The base of a benchtop microplate dispenser carries the whole instrument, 10.7 kg, on four feet at x 40 and 292, y ±150 mm (x back from its front, y from the centre line). On its level top stand a ball rail along y at x 156, whose 34.7 mm block travels y ±94.5 mm, one along x at y 7, whose 45.4 mm block travels 10 mm about x 213, a bulkhead at x 175, a 76 x 116 mm circuit board at 259, -116, a motor bracket, an optical fork sensor at 213, 33.5, the rear panel and cover, and two earth leads. In front, a lift-out trough, 114.2 x 39.2 mm at its foot, sits 6 mm deep about 60.5, 0, its spout forward, beside a 6 x 3 mm magnet at 110.5, 24.5, and 45 ml spilled to either side must stay there; we need 300 a year, at most 4 kg each.

Rails, bulkhead and electrics must keep their places on one flat top, so the base is a single 10 mm plate of aluminium 6061-T6, milled and anodised. It weighs about 2.7 kg; 15 mm plate would add 375 x 305 x 5 mm x 2.7 g/cm³ = 1.5 kg and pass the limit. With 105 N midway between the feet, the 178 mm behind the recesses would bend only 105 x 300³ / (48 x 69,000 x 178 x 10³ / 12) = 0.058 mm, even on its own.

Holes for 3 mm pins square each rail. Holes for 4 mm pins, 227.7 and 59.4 mm apart, stop the blocks at the ends of their travel. The trough's pocket, 115 x 40 mm, leaves about 0.3 mm a side and opens forward for the spout. Two recesses, 3 mm deep, hold the spills, with R5 floor edges that a cloth can reach. Bare spot faces let the earth leads touch metal.

The model, in build123d:

```python
"""Base."""

from build123d import *

UP, DOWN, BACK, FRONT, LEFT, RIGHT = (0, 0, 1), (0, 0, -1), (1, 0, 0), (-1, 0, 0), (0, 1, 0), (0, -1, 0)
CUT = Mode.SUBTRACT
PITCH = {2.5: 0.45, 3: 0.5, 4: 0.7, 6: 1, 8: 1.25}
CLEAR = {2.2: 2.5, 2.5: 2.9, 3: 3.4, 4: 4.5}
press = 0.02
depth, width, foot_h, deck = 305, 375, 5, 15
bow, base_r, base_chamfer = 7, 25, 0.5
recess_rim, recess_back, recess_y, recess_deep, recess_r, recess_blend = 11, 127, (29, 176), 3, 15, 5
trough_x = 60.5
trough_l = 115
trough_w = 40
trough_sunk = 6
drain_notch = 17
magnet_at = (50, 24.5, trough_sunk)
magnet = (6, 3)
sheet_t = 2
bulk_front = 171
bulk_back = 179
bulk_x = (bulk_front + bulk_back) / 2
bulk_screws = [(bulk_x, y, foot_h) for y in (-140, -40, 55, 90, 125)]
rear_x = 300
rear_feet = [(rear_x - 11, y, deck + sheet_t) for y in (-48, 60, 165)]
board_t = 1.6
board_at = (259, -116, deck + 10)
board_holes = [(x, y, board_t) for x in (-33, 17) for y in (-53, 53)]
spot_face = 0.3
rail_w = 12
rail_pitch = 25
short_block = 34.7
long_block = 45.4
block_h = 13
stop_d = 4
stop_sunk = 6
stop_side = 10.5
datum_d = 3
datum_sunk = 3.5
fork_holes = [(-9.5, 0, 0), (9.5, 0, 0)]
travel = 189
travel_x = 156
belt_z = 44
belt_r = 5.7
nest_at = (74.5, -94.5, 40)
lift, row, lift_x, row_y, lift_z = 85, (-9, 1), 217, 7, 180
lift_rail_z = 139
column_t = 10
row_motor_x = 250
bracket_feet = [(13, y, 3) for y in (-28, 28)]
arm_y = 8.5
arm_t = 3
arm_neck = (165, 195)


def at(point, out=UP, across=None):
    """The place at a point whose z axis points out."""
    return Plane(origin=point, x_dir=across, z_dir=out).location


def on(place, points, rise=0):
    """The places at points of another place, raised along its z axis."""
    return [place * Pos(x, y, z + rise) for x, y, z in points]


def facing(out, points):
    return [at(p, out) for p in points]


BOARD = Pos(board_at)
TROUGH = Pos(trough_x, 0, deck - trough_sunk)
column_y = arm_y + arm_t + block_h
TRAVEL_RAIL, TRAVEL_BLOCK = (at((travel_x, y, deck), UP, LEFT) for y in (0, nest_at[1]))
ROW_RAIL, ROW_BLOCK = (Pos(x, row_y, deck) for x in (lift_x + sum(row) / 2, lift_x))
LIFT_RAIL, LIFT_BLOCK = (at((lift_x, column_y, z), RIGHT, UP) for z in (lift_rail_z, lift_z))
ROW_BRACKET = Pos(row_motor_x - arm_t, row_y, deck)
BONDS = [Pos(254, -47, deck - spot_face), at((225, 105, deck - spot_face), UP, FRONT), at((bulk_back, 105, 62), BACK, DOWN)]
FORKS = [at((bulk_front, -126, belt_z - belt_r + sheet_t / 2), FRONT, UP),
         at((lift_x - 4, column_y + column_t - 1, deck), UP, LEFT),
         at((bulk_back, arm_y + arm_t / 2, arm_neck[1] + 6), BACK, RIGHT)]
RAIL_SCREWS = [on(rail, [(k * rail_pitch, 0, 0) for k in used]) for rail, used in
               ((TRAVEL_RAIL, (-5, -2, 0, 2, 5)), (ROW_RAIL, (-1, 1)), (LIFT_RAIL, (-2.5, -0.5, 2.5)))]
STOPS = [on(block, [(low - (length + stop_d) / 2, stop_side, 0), (high + (length + stop_d) / 2, stop_side, 0)]) for block, length, low, high in
         ((TRAVEL_BLOCK, short_block, 0, travel), (ROW_BLOCK, long_block, *row), (LIFT_BLOCK, long_block, -lift, 0))]
DATUMS = [[places[k] * Pos(Y=-(rail_w + datum_d) / 2) for k in (0, -1)] for places in RAIL_SCREWS]


def block(x, y, z, r=0, mode=Mode.ADD):
    """A box between two limits on each axis, its upright edges rounded."""
    box = Solid.make_box(x[1] - x[0], y[1] - y[0], z[1] - z[0], Plane((x[0], y[0], z[0])))
    add(box.fillet(r, box.edges().filter_by(Axis.Z)) if r else box, mode=mode)


def both(half):
    return -half, half


def slab(size, z, r=0, more=0, mode=Mode.ADD):
    block(both(size[0] / 2 + more), both(size[1] / 2 + more), z, r, mode)


def holes(places, d, deep, home=Location()):
    """Holes that go in against each place's z axis; home is where the piece stands among those places."""
    add([Solid.make_cylinder(d / 2, deep, Plane(home.inverse() * p).offset(-deep)) for p in places], mode=CUT)


def tapped(places, d, deep, home=Location()):
    holes(places, d, deep, home)
    holes(places, d - PITCH[d], deep + 2 * PITCH[d], home)


def dowelled(places, d, deep, home=Location(), fit=-press):
    holes(places, d + fit, deep, home)
    holes(places, d - 0.2, deep + 1, home)


def bowed(inset):
    """The base's outline, with its bowed front set back by inset."""
    with BuildSketch() as plan:
        with BuildLine():
            front = ThreePointArc((bow + inset, -width / 2), (inset, 0), (bow + inset, width / 2))
            Polyline(front @ 1, (depth, width / 2), (depth, -width / 2), front @ 0)
        make_face()
    return plan.sketch


with BuildPart() as spill:
    with BuildSketch(Plane.XY.offset(deck - recess_deep)) as plan:
        add(bowed(recess_rim))
        with Locations((0, recess_y[0])):
            Rectangle(recess_back, recess_y[1] - recess_y[0], align=Align.MIN, mode=Mode.INTERSECT)
        fillet(plan.vertices(), recess_r)
    extrude(amount=2 * recess_blend)
    fillet(spill.edges().group_by(Axis.Z)[0], recess_blend)
    mirror(about=Plane.XZ)
with BuildPart() as base:
    with BuildSketch(Plane.XY.offset(foot_h)) as plan:
        add(bowed(0))
        fillet(plan.vertices().group_by(Axis.X)[0], base_r)
        fillet(plan.vertices().group_by(Axis.X)[-1], 3)
    extrude(amount=deck - foot_h)
    chamfer(base.edges().group_by(Axis.Z)[-1], base_chamfer)
    add(spill.part, mode=CUT)
    with Locations(TROUGH):
        slab((trough_l, trough_w), (0, trough_sunk), 3.5, mode=CUT)
        block((-trough_x, 0), both(drain_notch / 2), (0, trough_sunk), mode=CUT)
    # fixing holes
    tapped(RAIL_SCREWS[0] + RAIL_SCREWS[1] + on(FORKS[1], fork_holes) + on(BOARD, board_holes, deck - board_at[2] - board_t), 3, 6.5)
    tapped(on(ROW_BRACKET, bracket_feet, -arm_t) + on(Pos(), rear_feet, -sheet_t), 3, 6.5)
    tapped(BONDS[:2], 4, 6)
    holes([p * Pos(Z=spot_face) for p in BONDS[:2]], 10, spot_face)
    holes(on(TROUGH, [magnet_at]), magnet[0] + 0.1, magnet[1] + 0.1)
    dowelled(DATUMS[0] + DATUMS[1], datum_d, datum_sunk)
    dowelled(STOPS[0] + STOPS[1], stop_d, stop_sunk)
    with Locations(facing(DOWN, bulk_screws)):
        CounterSinkHole(CLEAR[4] / 2, 4.5, counter_sink_angle=90)

result = base.part
```
